A soft toy poodle needs the skin of its head, 100,000 a year. From the centre of the neck seam, which is level and joins the chest's cloth and, from 24 mm behind the centre, that of the two flanks, a hard core of 37 mm radius and 70 mm width is centred 40 mm up, and the room between is stuffed. Bought eyes, 16 mm across, sit 26 mm to each side, 46 forward and 43 up, and a 20 × 17 mm nose sits 67 forward and 35 up; all have 4 mm posts with 12 mm washers behind, and children will pull at them. Ears are sewn on 59 mm out and 57 up, and a small bow in front of each. The head should look curly and feel soft.

Softness comes from distance: the skull is about 110 mm wide over a 70 mm core, which leaves some 20 mm of stuffing on each side. Cheeks and a muzzle are built out from it, so that it reads as a dog from the front.

The material is curly plush, 1.5 mm in backing and packed pile. Flat cloth can't take a double curve, so the skin is sewn from several panels that run from nose to nape, and the pile hides the seams. It's open at the neck, where it's stuffed and then sewn to chest and flanks. Each panel is cut 6 mm larger all round than it shows in the finished skin, and that edge is turned in at the neck and between panels. Panels cut to the finished edge would lose 12 mm of width at each seam between two of them and 6 mm of length at the neck, and the skin would come out too small. The program draws the skin as it stands when sewn, without what is turned in.

Eyes, nose, ears and bows each get a flat, shorn place, as they would rock on loose curls. The three post holes are only 4 mm wide, so a 12 mm washer bears on cloth all round against a pull.

CAD program (FreeCAD, mm):

```python
"""Head plush. The centre of the neck seam, from which the brief measures, is at (0, 0, 150); z is up, and the head faces -y."""

import math
import FreeCAD as App
import Part
from FreeCAD import Vector

LEASH_Y = 76
PLUSH = 1.5  # backing and packed pile; the loose curls are shaped into the cloth as tufts
TUFT_PITCH, TUFT_HEIGHT = 11.5, 3.4
BLEND = 10
NECK_SEAM, BELLY_SEAM, GIRTH_SEAM, TAIL_SEAM, RUN_OUT = 150, 60, 24, 150, 8  # the pile covers the seams
FRONT_TRACK = 40
REAR_TRACK = 30
FORE_PADS = [
    ((FRONT_TRACK, -2, 16), (FRONT_TRACK, -2, 86), (21, 23, 28)),  # foreleg and shoulder
    ((FRONT_TRACK, -11, 11), (FRONT_TRACK, -11, 7), (22, 21, 16)),  # paw
]
HIND_PADS = [
    ((REAR_TRACK, 120, 12), (REAR_TRACK, 113, 80), (16, 19, 22)),  # hind leg
    ((REAR_TRACK, 114, 9), (REAR_TRACK, 114, 6), (16, 18, 14)),  # paw
    ((28, 110, 92), (28, 110, 92), (20, 30, 32)),  # haunch
]
COAT_PADS = [
    ((0, -2, 194), (0, -2, 194), (55, 50, 45)),  # skull
    ((40, 6, 220), (38, 0, 196), (19, 26, 18)),  # root of the ear
    ((27, -22, 170), (27, -22, 170), (28, 30, 26)),  # cheek
    ((7, -30, 173), (7, -50, 173), (25, 20, 21)),  # muzzle
    ((0, -30, 138), (0, -45, 138), (28, 17, 9)),  # chin
    ((0, -2, 160), (0, -2, 120), (47, 42, 20)),  # neck
    ((19, -11, 106), (15, -9, 84), (33, 33, 34)),  # chest
    ((0, 30, 102), (0, 112, 98), (45, 35, 40)),  # back
    ((4, 6, 80), (2, 111, 82), (38, 30, 31)),  # belly
    ((20, 32, 66), (20, 89, 66), (18, 12, 16)),  # round the battery box
    ((0, 140, 114), (0, 160.5, 123), (14, 14, 14)),  # root of the tail
    *FORE_PADS,
    *HIND_PADS,
]
LASTS = {  # a point on the axis, its direction, the way to the first profile, the number of rings, points in a ring
    "head": ((0, 0, 175), (0, -1, 0), (0, 0, -1), 50, 96),
    "chest": ((0, 0, 118), (0, -1, 0), (0, 0, -1), 54, 108),
    "flank": ((9, 82, 124), (-0.08, 1, -0.04), (1, 0.08, 0), 62, 72),
}
EYE_SEAT = ((26, -46, 193), (0.42, -0.9, 0.15), 7)
NOSE_SEAT = ((0, -67, 185), (0, -0.93, 0.36), 6)
EAR_SEAT = ((59, 2, 207), (1, 0, 0.16), 20)
EAR_BOW_SEAT = ((42, -20, 227), (0.5, -0.56, 0.66), 13)
THROAT_SEAT = ((15, -42, 113), (0, -1, 0), 13)
LEASH_SEAT = ((0, LEASH_Y, 139), (0, 0.05, 1), 2)  # in the seam of the back
SEATS = [EAR_BOW_SEAT, EAR_SEAT, EYE_SEAT, NOSE_SEAT, THROAT_SEAT, LEASH_SEAT]
POST_D = 4


def ease(t):
    t = min(max(t, 0), 1)
    return t * t * (3 - 2 * t)


def blended(a, b, width=BLEND):
    """The lesser of two distances, with the crease between them filled."""
    return min(a, b) - max(width - abs(a - b), 0) ** 2 / (4 * width)


def outside(pads, x, y, z, *limits):
    """How far a point lies outside the blended pads; each limit is its distance beyond a face that cuts them short."""
    least = 1000
    for (ax, ay, az), (bx, by, bz), (rx, ry, rz) in pads:
        u, v, w = (x - ax) / rx, (y - ay) / ry, (z - az) / rz
        du, dv, dw = (bx - ax) / rx, (by - ay) / ry, (bz - az) / rz
        t = min(max((u * du + v * dv + w * dw) / (du * du + dv * dv + dw * dw or 1), 0), 1)
        u, v, w = u - t * du, v - t * dv, w - t * dw
        size = math.hypot(u, v, w) or 0.01
        least = blended(least, size * (size - 1) / (math.hypot(u / rx, v / ry, w / rz) or 0.001))
    for beyond in limits:
        least = -blended(-least, -beyond, BLEND)
    return least


def coat(x, y, z, *limits):
    return outside(COAT_PADS, math.hypot(x, 2), y, z, *limits)


def spaced(line, count):
    """So many points at even steps along a polyline, from end to end."""
    run = [0]
    for a, b in zip(line, line[1:]):
        run.append(run[-1] + math.dist(a, b))
    points, i = [], 1
    for k in range(count):
        s = run[-1] * k / (count - 1)
        while i < len(line) - 1 and run[i] <= s:
            i += 1
        points.append(tuple(a + (b - a) * (s - run[i - 1]) / (run[i] - run[i - 1]) for a, b in zip(line[i - 1], line[i])))
    return points


def profile(shape, origin, axis, out, step=2.0, pinhole=0.12):
    """The outline of a shape in the half plane toward out, from one end of the axis round to the other."""
    frame = list(zip(origin, axis, out))
    point = lambda a, r: tuple(o + a * u + r * v for o, u, v in frame)
    level = lambda a, r: shape(*point(a, r))

    def pole(a, way):
        while level(a, 0) < 0:
            a += way
        for _ in range(8):
            a -= level(a, 0) * 0.01 / (level(a + 0.01, 0) - level(a, 0))
        return a

    a, r = pole(0, 1), pinhole
    line = [point(a, r)]
    while len(line) < 4 or r > 1.2 * step:
        here = level(a, r)
        da, dr = (level(a + 0.01, r) - here) / 0.01, (level(a, r + 0.01) - here) / 0.01
        slope = math.hypot(da, dr)
        a, r = a - step * dr / slope, r + step * da / slope
        for _ in range(2):
            miss = level(a, r) / slope**2
            a, r = a - miss * da, r - miss * dr
        line.append(point(a, r))
    return [*line, point(pole(0, -1), pinhole)]


def rings(shape, origin, axis, across, count, around):
    """So many rings of evenly spaced points round a shape, from one end of the axis to the other."""
    z_dir = Vector(*axis).normalize()
    x_dir = Vector(*across).normalize()
    y_dir = z_dir.cross(x_dir)
    ways = [x_dir * math.cos(math.tau * k / around) + y_dir * math.sin(math.tau * k / around) for k in range(around)]
    profiles = [spaced(profile(shape, origin, tuple(z_dir), tuple(way)), count) for way in ways]
    return [[Vector(*p) for p in spaced([*loop, loop[0]], around + 1)[:-1]] for loop in zip(*profiles)]


def lifted(grid, height):
    """The rings moved outward, square to their surface, by height(point)."""
    last = len(grid) - 1
    ends = {0: (grid[0][0] - grid[last][0]).normalize(), last: (grid[last][0] - grid[0][0]).normalize()}
    way = lambda i, j: ends[i] if i in ends else (grid[i + 1][j] - grid[i - 1][j]).cross(grid[i][(j + 1) % len(grid[i])] - grid[i][j - 1]).normalize()
    return [[p + way(i, j) * height(p) for j, p in enumerate(ring)] for i, ring in enumerate(grid)]


def twister(seed):
    """Endless random 32-bit numbers, by the Mersenne Twister MT19937."""
    size, mask = 624, 0xFFFFFFFF
    state = [19650218]
    for i in range(1, size):
        state.append((1812433253 * (state[-1] ^ (state[-1] >> 30)) + i) & mask)
    i = 1
    for k in range(2 * size - 1):
        mixed = state[i - 1] ^ (state[i - 1] >> 30)
        if k < size:
            state[i] = ((state[i] ^ (mixed * 1664525)) + seed) & mask
        else:
            state[i] = ((state[i] ^ (mixed * 1566083941)) - i) & mask
        i += 1
        if i == size:
            state[0] = state[-1]
            i = 1
    state[0] = 0x80000000
    while True:
        for i in range(size):
            y = (state[i] & 0x80000000) | (state[(i + 1) % size] & 0x7FFFFFFF)
            state[i] = state[(i + 397) % size] ^ (y >> 1) ^ (0x9908B0DF if y & 1 else 0)
            y = state[i]
            y ^= y >> 11
            y ^= (y << 7) & 0x9D2C5680
            y ^= (y << 15) & 0xEFC60000
            yield y ^ (y >> 18)


def shuffle(items, chance):
    for i in range(len(items) - 1, 0, -1):
        shift = 32 - (i + 1).bit_length()
        j = next(chance) >> shift
        while j > i:
            j = next(chance) >> shift
        items[i], items[j] = items[j], items[i]


def uniform(low, high, chance):
    return low + (high - low) * (((next(chance) >> 5) * 2**26 + (next(chance) >> 6)) / 2**53)


def pile_over(*grids):
    """Scatters tufts over the rings, TUFT_PITCH apart or more and alike on both sides, and gives the pile's height at any point."""
    chance, cells = twister(1), {}
    folded = lambda p: (abs(p.x), p.y, 0.85 * p.z)
    cell = lambda p: tuple(int(v // TUFT_PITCH) for v in p)
    spots = [folded(p) for grid in grids for ring in grid for p in ring]
    shuffle(spots, chance)
    for spot in spots:
        if not TUFT_PITCH / 10 < spot[0] < TUFT_PITCH / 2 and all(math.dist(spot, other) > TUFT_PITCH for other, _ in cells.get(cell(spot), [])):
            tuft = spot, TUFT_HEIGHT * uniform(0.75, 1.25, chance)
            i, j, k = cell(spot)
            for near in [(i + a, j + b, k + c) for a in (-1, 0, 1) for b in (-1, 0, 1) for c in (-1, 0, 1)]:
                cells.setdefault(near, []).append(tuft)

    def height(p):
        p = folded(p)
        return sum(high * max(1 - (math.dist(p, spot) / (0.7 * TUFT_PITCH)) ** 2, 0) ** 2 for spot, high in cells.get(cell(p), [])) - TUFT_HEIGHT / 2

    return height


def curled(grid, pile, share):
    """The rings with their tufts, which die away where share(point) falls to 0."""
    return lifted(grid, lambda p: pile(p) * share(p))


def seat(spot, side=1):
    """A seat's centre, and the way out of the coat there."""
    (x, y, z), (u, v, w), _ = spot
    return Vector(side * x, y, z), Vector(side * u, v, w).normalize()


def shorn(grid, spots, depth=PLUSH / 2, margin=8):
    """The rings drawn flat to so far under each seat, and under its twin on the other side."""
    for spot in spots:
        for side in (1, -1) if spot[0][0] else (1,):
            origin, way = seat(spot, side)
            centre = origin - way * depth

            def drawn(p):
                far = (p - centre).Length
                if far > spot[2] + 2 * margin:
                    return p
                high = (p - centre).dot(way)
                return p - way * (high * ease((spot[2] + margin - math.sqrt(max(far**2 - high**2, 0))) / margin) * ease(2 - abs(high) / margin))

            grid = [[drawn(p) for p in ring] for ring in grid]
    return grid


def loops(grid, height):
    """The rings as wires, so far out; each end is gathered to a pinhole."""
    grid = lifted(grid, lambda p: height)
    middle = lambda ring: sum(ring, Vector()) * (1 / len(ring))

    def gathered(end, beside):
        pole, centre = middle(end), middle(beside)
        way = (beside[0] - centre).cross(beside[len(beside) // 4] - centre).normalize()
        return [[pole + (p - centre - way * (p - centre).dot(way)) * size for p in beside] for size in (0.03, 0.15)]

    grid = [*gathered(*grid[:2]), *grid[1:-1], *gathered(*grid[:-3:-1])[::-1]]
    return [Part.Wire([arc(ring, k * len(ring) // 4, (k + 1) * len(ring) // 4) for k in range(4)]) for ring in grid]


def arc(ring, first, last):
    """A cubic spline through the points from first to last, one unit of parameter apart, with set end tangents."""
    at = lambda k: ring[k % len(ring)]
    start, end = [(at(k + 1) - at(k - 1)) * 0.7 - (at(k + 2) - at(k - 2)) * 0.1 for k in (first, last)]
    points = [at(k) for k in range(first, last + 1)]
    n = len(points) - 1

    # the tangents that keep the curvature continuous
    rows = [(0, start)]
    for i in range(1, n):
        c, d = rows[-1]
        c = 1 / (4 - c)
        rows.append((c, ((points[i + 1] - points[i - 1]) * 3 - d) * c))
    ways = [end]
    for c, d in reversed(rows):
        ways.append(d - ways[-1] * c)
    ways = ways[::-1]

    poles = [points[0], points[0] + ways[0] * (1 / 3)]
    for i in range(1, n):
        poles.append(points[i] * 2 - points[i + 1] + (ways[i] * 2 + ways[i + 1]) * (1 / 3))
    poles += [points[n] - ways[n] * (1 / 3), points[n]]
    curve = Part.BSplineCurve()
    curve.buildFromPolesMultsKnots(poles, [4] + [1] * (n - 1) + [4], [float(k) for k in range(n + 1)], False, 3)
    return curve.toShape()


def cloth(grid, thickness=PLUSH):
    """Cloth of even thickness about the rings."""
    face, back = loops(grid, thickness / 2), loops(grid, -thickness / 2)
    hems = [hem for k in (0, -1) for hem in Part.makeLoft([face[k], back[k]], False, True).Faces]
    skin = Part.Compound([*Part.makeLoft(face, False, False, False, 8).Faces, *Part.makeLoft(back, False, False, False, 8).Faces, *hems])
    skin.sewShape()
    return Part.makeSolid(skin.Shells[0])


def head_rings():
    """The rings of the head. They run a little past the seam, and the pile carries on across it to chest and flank."""
    seams = {
        "head": lambda x, y, z: [NECK_SEAM - z],
        "chest": lambda x, y, z: [z - NECK_SEAM, BELLY_SEAM - z, y - GIRTH_SEAM],
        "flank": lambda x, y, z: [z - NECK_SEAM, BELLY_SEAM - z, GIRTH_SEAM - y, y - TAIL_SEAM, -x],
    }
    grids = {}
    for name, seam in seams.items():
        grids[name] = rings(lambda *p: coat(*p, *(beyond - RUN_OUT for beyond in seam(*p))), *LASTS[name])
    pile = pile_over(*grids.values())
    share = lambda p: ease((RUN_OUT - 1 - max(seams["head"](p.x, p.y, p.z))) / 6) * ease((p.z - BELLY_SEAM) / 8) * ease((TAIL_SEAM - p.y) / 8)
    return shorn(curled(grids["head"], pile, share), SEATS)


def punched(spot, side, d):
    origin, way = seat(spot, side)
    return Part.makeCylinder(d / 2, 8, origin - way * 5, way)


HEAD_HOLES = [(EYE_SEAT, 1, POST_D), (EYE_SEAT, -1, POST_D), (NOSE_SEAT, 1, POST_D)]

# The skin as it stands when sewn: its flat panels are cut 6 mm larger all round, and that edge is turned in
above_seam = Part.makeBox(400, 500, 300 - NECK_SEAM, Vector(-200, -200, NECK_SEAM))
result = cloth(head_rings()).common(above_seam)
for hole in HEAD_HOLES:
    result = result.cut(punched(*hole))

Part.show(result)
```
